Raised cover plate round a wafer stage. Datum: stage axis; z = 0 on the deck.

- It closes the deck's opening, whose edges lie at y = -110 in front and x = 143 at right. A neighbouring hood begins at x = -242 and, behind, at y = 112, where its right wall stands at x = 137.
- Chuck: 138 mm across, moves ±5 mm both ways.
- Two 28 mm posts pass through at (125, -52) and (125, 85).
- A parked wafer hand, 104 mm across, stays above at (-131.6, -47.9) while the cover lifts off.
- A hose fitting, 12 mm across, hangs to z = 14.5 at (82.5, 0) and swings ±5° about the axis.
- Wafers pass over at z = 23.5.
- A mask spring, from (20, -80) to (70, -89), hangs to z = 17.5, and its two pins to z = 18.
- A guard fastens with M3 screws at (-228, -104) and (-165, -104).
- Joined permanently to a steel deck; 120 a year.

The deck is steel and the joint permanent, so this is 2 mm DC01, laser-cut, bent, welded on and powder-coated with it.

The plate is an L: a strip in front and one at right, each with a folded wall down to the deck. A small ear closes the corner between the folds. A second ear, welded in, closes the right strip's rear end from the deck up to the plate. Without it, a gap 14 mm wide between the hood's wall and the strip's own would lead under the plate to the deck's opening. The ear is 16 mm wide, so it laps the hood's wall by 2 mm. The top stands at 15 mm, 8.5 mm under the passing wafers and 2.5 mm under the mask spring. At 17 mm it would clear the spring by only 0.5 mm, less than a bent and welded cover holds in height, and the two could rub. The guard stands on this top, so its designer is asked to make it 36 mm high, which ends it at z = 51, 3 mm below the hood's top.

The inner edges lie 80 mm from the axis with a 75 mm corner radius, which leaves 6 mm round the chuck at any position. Post holes are 31 mm, for 1.5 mm all round. A 110 mm cut-out lets the cover rise past the parked hand with 3 mm to spare. The hose fitting swings 7.2 mm each way, so with its 6 mm radius it needs 13.2 mm; a 40 mm cut-out gives 20 and room for the hose.

CAD program (CadQuery, mm):

```python
"""Plinth. Here the stage axis stands at AXIS, x = 33 and y = -160; z = 0 is on the deck."""

from math import cos, radians, sin
import cadquery as cq


def polar(r, angle, about=(0, 0)):
    return about[0] + r * cos(radians(angle)), about[1] + r * sin(radians(angle))


CLEARANCE = {2: 2.4, 2.5: 2.9, 3: 3.4, 4: 4.5, 5: 5.5, 6: 6.6, 8: 9}
SHEET = 2
DECK_Z = 835
PLINTH_Z = 850  # 2.5 under the mask spring
STEP_X = -209
PLINTH_X = 186
PLINTH_Y = -275
FEEDER_X = 170  # outside of the hood's right wall
FEEDER_Y = -48
GUARD_SCREWS = [(x, PLINTH_Y + 11) for x in (-195, -132)]
AXIS = (33, -160)
MASK_POSTS = [(125, -52), (125, 85)]
MASK_PORT = (82.5, 0)
HAND_R, CHUCK_BEARING = 140, -40
HAND_AXIS = polar(-HAND_R, CHUCK_BEARING, AXIS)
ARM_ANGLES = [CHUCK_BEARING + 60 + k * 120 for k in range(3)]

h, bend = PLINTH_Z - DECK_Z, 2 * SHEET

cover = (
    cq.Workplane("XY", origin=(0, 0, h - SHEET))
    .moveTo(STEP_X, PLINTH_Y + bend)
    .lineTo(PLINTH_X - bend, PLINTH_Y + bend)
    .lineTo(PLINTH_X - bend, FEEDER_Y)
    .lineTo(AXIS[0] + 80, FEEDER_Y)
    .lineTo(AXIS[0] + 80, AXIS[1] - 80 + 75)
    .tangentArcPoint((AXIS[0] + 80 - 75, AXIS[1] - 80), relative=False)
    .lineTo(STEP_X, AXIS[1] - 80)
    .close()
    .extrude(SHEET)
)

front = (
    cq.Workplane("YZ", origin=(STEP_X, 0, 0))
    .moveTo(PLINTH_Y + 10, h)
    .lineTo(PLINTH_Y + bend, h)
    .tangentArcPoint((PLINTH_Y, h - bend), relative=False)
    .lineTo(PLINTH_Y, 0)
    .lineTo(PLINTH_Y + SHEET, 0)
    .lineTo(PLINTH_Y + SHEET, h - bend)
    .tangentArcPoint((PLINTH_Y + bend, h - SHEET), relative=False)
    .lineTo(PLINTH_Y + 10, h - SHEET)
    .close()
    .extrude(PLINTH_X - bend - STEP_X)
)

side = (
    cq.Workplane("XZ", origin=(0, FEEDER_Y, 0))
    .moveTo(PLINTH_X, 0)
    .lineTo(PLINTH_X, h - bend)
    .tangentArcPoint((PLINTH_X - bend, h), relative=False)
    .lineTo(PLINTH_X - 10, h)
    .lineTo(PLINTH_X - 10, h - SHEET)
    .lineTo(PLINTH_X - bend, h - SHEET)
    .tangentArcPoint((PLINTH_X - SHEET, h - bend), relative=False)
    .lineTo(PLINTH_X - SHEET, 0)
    .close()
    .extrude(FEEDER_Y - PLINTH_Y - bend)
)

corner = cq.Workplane("XY", origin=(PLINTH_X - bend, PLINTH_Y, 0)).box(
    bend, SHEET, h - bend - 1, centered=False
)

# The rear ear laps the hood's wall; it runs 0.5 into the plate and the side, to join them
rear = cq.Workplane("XY", origin=(FEEDER_X - SHEET, FEEDER_Y - SHEET, 0)).box(
    PLINTH_X - FEEDER_X + 0.5, SHEET, h - SHEET + 0.5, centered=False
)

result = (
    cover.union(front)
    .union(side)
    .union(corner)
    .union(rear)
    .copyWorkplane(cq.Workplane("XY", origin=(0, 0, h)))
    .pushPoints([(AXIS[0] + x, AXIS[1] + y) for x, y in MASK_POSTS])
    .hole(31, SHEET)
    .pushPoints([polar(HAND_R, ARM_ANGLES[2], HAND_AXIS)])
    .hole(110, SHEET)  # the cover lifts past the parked hand
    .pushPoints([(AXIS[0] + MASK_PORT[0], AXIS[1] + MASK_PORT[1])])
    .hole(40, SHEET)
    .pushPoints(GUARD_SCREWS)
    .hole(CLEARANCE[3], SHEET)
)
```
